- Rear skin of a tail-standing drone, from y = 0 to a frame at y = 190. It lets cooling air out and carries no flight loads. 50 a year.
- Datum: aircraft axis, y forward from the tail.
- Frame: eight 3.4 mm holes at (x, z) = (±75, ±22) and (±24, ±86). Heads of M4 screws, 7.6 mm across and 2.2 high, stand behind it at (±51, ±55.5).
- Forward skin: edge at y = 193, 84 mm half width, 96 half height, diagonal flats 92 from the axis. It slides up to 2.6 mm and comes off forwards. Ports in both its flanks bulge inward from y = 196, at z = -56 to -13.
- Four 4 mm leg plates at 0, 90, 180 and 270 degrees. They slide in leaning rearward, 0.65 mm per mm outward. Their M4 bolts, with heads 7 mm across, lie at radius 50, y = 101 and 141, and go in from outside after the plates, with a key. The legs then slide over the plates and are screwed to them. Their roots, up to 14 mm thick, run 6 mm outside this skin's flats, y 31 to 142.
- Four 25 mm tubes on the diagonals at y = 175, with phase wires and air behind them, y 111 to 157. The pylons round the tubes end 1.2 mm outside this skin's flats.
- A height sensor on the axis looks rearward.
- Rain, sun, 40 °C.

With no flight load to carry, this is a thin closed skin with many openings. I print it in PA12, front end down, with a 1.6 mm wall, and paint it.

A 3 mm flange at the front, with eight 9 mm bosses for threaded inserts, meets the frame. Pockets 9 mm across clear the M4 heads. A 12 mm lip reaches 9 mm under the forward skin with 0.3 mm of play, and is cut away at the ports. With the edge at y = 193 the seam stays open by 3 mm, more than the 2.6 mm of travel.

The leg slots are 4.6 mm wide and lean with the plates. Raised fairings round them, 4.8 mm high, end 1.2 mm under the leg roots. Fairings of 6 mm meet the roots with no gap, and then two prints at 0.3 mm each, 0.2 mm of play at the screws and two coats of paint at 0.1 mm can add up to 1.0 mm of overlap, which holds a leg off its screw holes. Holes of 7.6 mm let in the leg bolts and their key. The tubes pass through 25.9 mm holes, and wires and air through 46 x 19 mm openings. The rear outlet, about 50 x 42 mm over its rim, leaves the sensor's view free.

The model, in FreeCAD:

```python
"""Tail cone."""

import math
import FreeCAD as App
import Part
from FreeCAD import Vector

FAR = 300  # reach of a cut that goes right through
WALL = 1.6
GAP = 0.3
LIP = 2 * WALL + GAP  # depth of a lap joint below the skin
TAIL_LAP = 12
FULLNESS = 2.6  # exponent of the oval sections
HULL = [  # y, half width, bottom, top
    (-10, 62, -74, 74), (100, 77, -89, 89), (190, 84, -96, 96), (270, 87, -97, 97), (380, 90, -99, 101), (470, 92, -99, 107), (580, 92, -98, 109),
    (660, 90, -95, 106), (735, 85, -89, 100), (820, 75, -76, 88), (880, 63, -64, 73), (930, 49, -51, 52), (968, 34, -38, 30), (992, 18, -24, 11), (1000, 7, -13, 1)]
TAIL_Y = 190
FACETS = [(0, 25, 17, 23), (32, 38, 39, 42), (135, 70, 78, 78), (TAIL_Y, 90, 103, 92), (262, 104, 116, 94)]  # y; flats at the side, on top, on the diagonal
STEP_Y = FACETS[-1][0]
SCALLOP_R, SCALLOP = 26, 6  # cut-back of the outlet's rim
LINE, LINE_DEPTH = 1.2, 0.5  # panel lines
CONE_LINES = [[(36, -19), (36, 19)], [(40, -19), (184, -38)], [(150, -31), (150, 36)], [(118, -27), (118, -14), (147, -12)], [(153, -12), (184, -9)],
              [(153, -21), (163, -23), (167, -32)], [(184, -13), (174, -18), (174, -33)]]
PORT_Z = -35
PORT_H = 40
EDGE = 2.6
FIN_ROOT = [(30, 28, 166, 19, 0), (105, 28, 166, 19, 0)]
FIN_SEAT = 4.8  # height of the root fairings, 1.2 under the leg roots: print, screws and paint stray by 1.0
AIR_EXIT_Y = (111, 157)
AIR_EXIT_W = 19
ARM_ANGLES = (45, -45, -135, 135)  # the four tubes, in degrees from +x toward +z
SPAR_Y = 175
SPAR_D = 25
CROSS_Y = (96, 136)
CROSS_T = 10
FORK_W = 4.2
FORK_CHEEKS = (3, 6)
TANG_T = 4
TANG_BOLT_R = 50
TANG_SWEEP = 0.65
TANG = [(43, 94), (43, 148), (57, 148), (84, 112), (200, 16), (200, -1), (50, 94)]  # span, y
ACCESS_D = 7.6
CONE_SCREWS = [(sx * x, sz * z) for x, z in ((75, 22), (24, 86)) for sx in (1, -1) for sz in (1, -1)]
BAR_X = 51
BAR_Z = 55.5
BUTTON = {3: (5.7, 1.65, 2), 4: (7.6, 2.2, 2.5)}  # ISO 7380
INSERT_D = 4
INSERT_L = 4
SIDES = (1, -1)


def block(x, y, z):
    """A box between the given limits."""
    return Part.makeBox(x[1] - x[0], y[1] - y[0], z[1] - z[0], Vector(x[0], y[0], z[0]))


def slab(y0, y1):
    return block((-FAR, FAR), (y0, y1), (-FAR, FAR))


def rod(d, point, way, length):
    return Part.makeCylinder(d / 2, length, Vector(*point), Vector(*way))


def closed_polygon(points):
    points = [Vector(*p) for p in points]
    return Part.makePolygon(points + points[:1])


def outline(points):
    return Part.Face(closed_polygon(points))


def spline(points, periodic=False):
    """A curve through the points, evenly parametrised."""
    curve = Part.BSplineCurve()
    count = len(points) + (1 if periodic else 0)
    curve.interpolate(Points=points, PeriodicFlag=periodic, Parameters=[float(k) for k in range(count)])
    return curve.toShape()


def panel_line(points):
    """A thin wall along a line of the side view."""
    points = [Vector(-FAR, y, z) for y, z in points]
    if len(points) == 2:
        start, end = points
        side = (end - start).normalize().cross(Vector(LINE / 2, 0, 0))
        face = outline([start + side, end + side, end - side, start - side])
    else:
        rim = Part.makePolygon(points).makeOffset2D(LINE / 2)
        face = Part.Face(rim.Wires[0])
    return face.extrude(Vector(2 * FAR, 0, 0))


def row_at(rows, x):
    """Index of the row that begins the stretch around x."""
    return min(max(sum(row[0] <= x for row in rows) - 1, 0), len(rows) - 2)


def eased(rows, x):
    """The other columns of rows at x in the first, on curves that never overshoot."""
    rates = [[(v - u) / (b[0] - a[0]) for u, v in zip(a[1:], b[1:])] for a, b in zip(rows, rows[1:])]
    slopes = [rates[0], *([2 * p * q / (p + q) if p * q > 0 else 0 for p, q in zip(a, b)] for a, b in zip(rates, rates[1:])), [1.3 * r for r in rates[-1]]]
    k = row_at(rows, x)
    h = rows[k + 1][0] - rows[k][0]
    t = (x - rows[k][0]) / h
    return [(1 + 2 * t) * (1 - t) ** 2 * a + t * (1 - t) ** 2 * h * p + t * t * (3 - 2 * t) * b + t * t * (t - 1) * h * q
            for a, b, p, q in zip(rows[k][1:], rows[k + 1][1:], slopes[k], slopes[k + 1])]


def oval(y, inset, count=32):
    """Points (x, z) round the hull at y, inset below the skin, beginning at the keel."""
    slopes = [b - a for a, b in zip(eased(HULL, y - 0.5), eased(HULL, y + 0.5))]
    half, bottom, top = (v - way * inset * math.hypot(1, s) for v, s, way in zip(eased(HULL, y), slopes, (1, -1, 1)))
    turns = [(math.sin(2 * math.pi * k / count), -math.cos(2 * math.pi * k / count)) for k in range(count)]
    reach = [(abs(u) ** FULLNESS + abs(v) ** FULLNESS) ** (-1 / FULLNESS) for u, v in turns]
    return [(half * u * r, (top + bottom) / 2 + (top - bottom) / 2 * v * r) for (u, v), r in zip(turns, reach)]


def lofted(stations, inset):
    rings = [[Vector(x, y, z) for x, z in oval(y, inset)] for y in stations]
    return Part.makeLoft([Part.Wire([spline(ring, True)]) for ring in rings], True, False, False, 8)


def hull(inset=0.0):
    """The aircraft's smooth body, from the tail forward."""
    return lofted(range(-10, 800, 50), inset)


def facet(y, column):
    """Distance of a flat of the tail from the axis: column 1 at the side, 2 on top, 3 on the diagonal."""
    k = row_at(FACETS, y)
    a, b = FACETS[k], FACETS[k + 1]
    return a[column] + (b[column] - a[column]) * (y - a[0]) / (b[0] - a[0])


def facets(inset=0.0):
    """The eight flats of the tail."""
    rings = []
    for y in (-2, *(row[0] for row in FACETS[1:-1]), STEP_Y + 10):
        a, b, d = (facet(y, k) - 1.1 * inset for k in (1, 2, 3))
        d *= math.sqrt(2)
        corners = [(a, d - a), (d - b, b), (b - d, b), (-a, d - a)]
        rings.append(closed_polygon([(s * x, y, s * z) for s in SIDES for x, z in corners]))
    return Part.makeLoft(rings, True, True)


def skin(inset=0.0):
    """The hull with the tail's flats."""
    return hull(inset).cut(slab(-20, STEP_Y + inset).cut(facets(inset)))


def tail_lap(inset):
    """The section at the tail's seam, drawn straight forward."""
    end = skin(inset).common(slab(TAIL_Y - 5, TAIL_Y))
    return max(end.Faces, key=lambda f: f.CenterOfMass.y).extrude(Vector(0, TAIL_LAP, 0))


def foil_section(span, trailing, leading, thickness, height):
    peak = leading - 0.38 * (leading - trailing)
    half, edge = thickness / 2, min(EDGE, 0.8 * thickness) / 2
    side = [(peak - (peak - trailing) * u, edge + (half - edge) * (1 - u * u)) for u in (1, 0.75, 0.5, 0.25, 0)]
    side += [(peak + (leading - peak) * math.sin(t), half * math.cos(t)) for t in map(math.radians, (20, 40, 58, 74))]
    points = [Vector(span, y, height + h) for y, h in side] + [Vector(span, leading, height)] + [Vector(span, y, height - h) for y, h in side[::-1]]
    return Part.Wire([spline(points), Part.LineSegment(points[-1], points[0]).toShape()])


def foil(rows):
    """A wing, fin or pylon through its rows."""
    return Part.makeLoft([foil_section(*row) for row in rows], True, True)


def turned_to(angle, shape):
    """Swings x about the aircraft axis, toward z."""
    return shape.rotated(Vector(0, 0, 0), Vector(0, 1, 0), -angle)


FIN_ANGLES = (90, -90, 0, 180)
TANG_BOLTS = [(TANG_BOLT_R, y + CROSS_T / 2, -FORK_W / 2 - FORK_CHEEKS[0]) for y in CROSS_Y]


def fin_seat(angle):
    """All that lies under the root of the leg at that angle."""
    column = 2 if angle % 180 else 1
    a, b = FACETS[1], FACETS[2]
    line = [(a[column] + FIN_SEAT + (b[column] - a[column]) * (y - a[0]) / (b[0] - a[0]), y, -30) for y in (0, 175)]
    return outline([(0, 0, -30), *line, (0, 175, -30)]).extrude(Vector(0, 0, 60))


BARS = [(sx * BAR_X, sz * BAR_Z) for sz in SIDES for sx in SIDES]  # the upper two first

rear, front = TANG[0][1] - 11, TANG[2][1] + 2
slot = outline([(r, y - (r - TANG[2][0]) * TANG_SWEEP, -TANG_T / 2 - GAP) for r, y in ((43, rear), (43, front), (100, front), (100, rear))])
slot = slot.extrude(Vector(0, 0, TANG_T + 2 * GAP))

room = skin(WALL).cut([slab(TAIL_Y - 3, TAIL_Y + 1).cut(facets(14)),
                       *(rod(9, (x, TAIL_Y + 1, z), (0, -1, 0), 20) for x, z in CONE_SCREWS)])  # flange and screw bosses

way = block((55, 105), AIR_EXIT_Y, (-AIR_EXIT_W / 2, AIR_EXIT_W / 2))  # for a pylon's air and wires
way = way.makeFillet(4, [e for e in way.Edges if e.BoundBox.XLength > 1])

cone = skin().common(slab(0, TAIL_Y))
cone = cone.cut([panel_line(line).cut(facets(LINE_DEPTH)) for line in CONE_LINES])
cone = cone.fuse([turned_to(angle, foil(FIN_ROOT).common(fin_seat(angle))) for angle in FIN_ANGLES])  # root fairings
cone = cone.cut(room)
lap = tail_lap(WALL + GAP).cut([
    tail_lap(LIP),
    block((-FAR, FAR), (TAIL_Y - 1, STEP_Y), (PORT_Z - PORT_H / 2 - 7, PORT_Z + PORT_H / 2 + 7))])
cone = cone.fuse(lap)  # the forward skin slides on it; open at that skin's ports
cone = cone.cut([
    rod(2 * SCALLOP_R, (0, SCALLOP - SCALLOP_R, -FAR), (0, 0, 1), 2 * FAR),
    *(turned_to(angle, slot) for angle in FIN_ANGLES),
    *(turned_to(angle, rod(ACCESS_D, bolt, (0, 0, -1), 90)) for angle in FIN_ANGLES for bolt in TANG_BOLTS),  # under the pylons' roots
    *(turned_to(angle, opening) for angle in ARM_ANGLES for opening in (rod(SPAR_D + 3 * GAP, (60, SPAR_Y, 0), (1, 0, 0), 50), way)),
    *(rod(BUTTON[4][0] + 1.4, (x, TAIL_Y, z), (0, -1, 0), 4) for x, z in BARS),  # clear of the M4 heads behind the frame
    *(rod(INSERT_D, (x, TAIL_Y, z), (0, -1, 0), INSERT_L + 2) for x, z in CONE_SCREWS)])

result = cone
Part.show(result)
```
